- Job: gather the light of two LEDs in a robot's forehead and send it forward, where its cameras look.
- Datum: the front face of the LED board, distances forward. The LEDs sit 24 mm apart on a level line. Leave 3 mm over the board for them and their solder.
- The part fits in an opening of the head's face, 19.2 mm high, with the LED line 9.6 mm above its lower edge. The opening is 68.2 mm wide at most, and the LEDs lie evenly about its middle. Its six corners are rounds of 2.1 mm radius, about points 24, 32 and 28 mm to each side of the middle and 2.1, 13.1 and 17.1 mm above the lower edge.
- A clear window closes the opening; its inner face lies at 25 mm.
- About 2 W of heat nearby, no load.
- 25 a year.

Each LED gets a cone of its own, because one shared trough would throw much of the light sideways. The cones open from 12 mm at their mouths, 4 mm over the board, to 17 mm at the window. With 19 mm of height, 17 leaves a wall of 1 mm above and below; between the cones 7 mm remain.

The mouths are much wider than the LEDs. An LED that shines from 1 mm over the board lies 3 mm behind its mouth, and a mouth of 6 mm would take in only what leaves it within 45 degrees: half its light. At 12 mm, 6²/(6² + 3²) = 80% enters the cone.

The body fills the opening with 0.1 mm to spare all round, so it finds its own place and is simply bonded in. Sintered parts can be 0.3 mm off, more than the 0.2 mm that this leaves across, so I rub the body down where it binds, and keep the paint off its outside. It starts 4 mm over the board, which clears the LEDs, and ends against the window after 21 mm.

I sinter it in PA12 and paint it white. White paint scatters nearly all that it reflects, so the cones give a broad, soft light and no beam. That suits a work light better than a hard spot, and avoids plating. The odd outline costs nothing in this process, and 25 pieces wouldn't pay for a mould.

The model, in FreeCAD:

```python
"""Lamp reflector, in the head's coordinates: y points back and z up. The LED board's front face is at y = -50, the LED line at z = 56.5."""

import FreeCAD as App
import Part
from FreeCAD import Vector

Y = Vector(0, 1, 0)


def taper(at, way, d0, d1, length):
    return Part.makeCone(d0 / 2, d1 / 2, length, at, way)


LAMP = (-77, 47, 66, 24, 34)  # y of the window's outer face, from z, to z, half width of the straight lower edge and at the widest place
LAMP_BOARD_AT = Vector(0, -50, 57)
LED_X = 12
REFLECTOR_LENGTH = 21


def lamp_outline(y):
    """The face inside a band drawn round circles of radius 2."""
    _, low, high, below, above_half = LAMP
    centres = [(-below, low + 2), (below, low + 2), (above_half - 2, high - 6), (above_half - 6, high - 2), (6 - above_half, high - 2),
               (2 - above_half, high - 6)]
    points = [Vector(x, y, z) for x, z in centres]
    return Part.Face(Part.makePolygon(points + points[:1])).makeOffset2D(2)


reflector = lamp_outline(LAMP[0] + 2).extrude(Y * REFLECTOR_LENGTH)
# The mouths are wide, as the LEDs shine from 3 behind them
reflector = reflector.cut([taper(Vector(x, LAMP[0] + 2, LAMP_BOARD_AT.z - 0.5), Y, 17, 12, REFLECTOR_LENGTH) for x in (LED_X, -LED_X)])

result = reflector
Part.show(result)
```
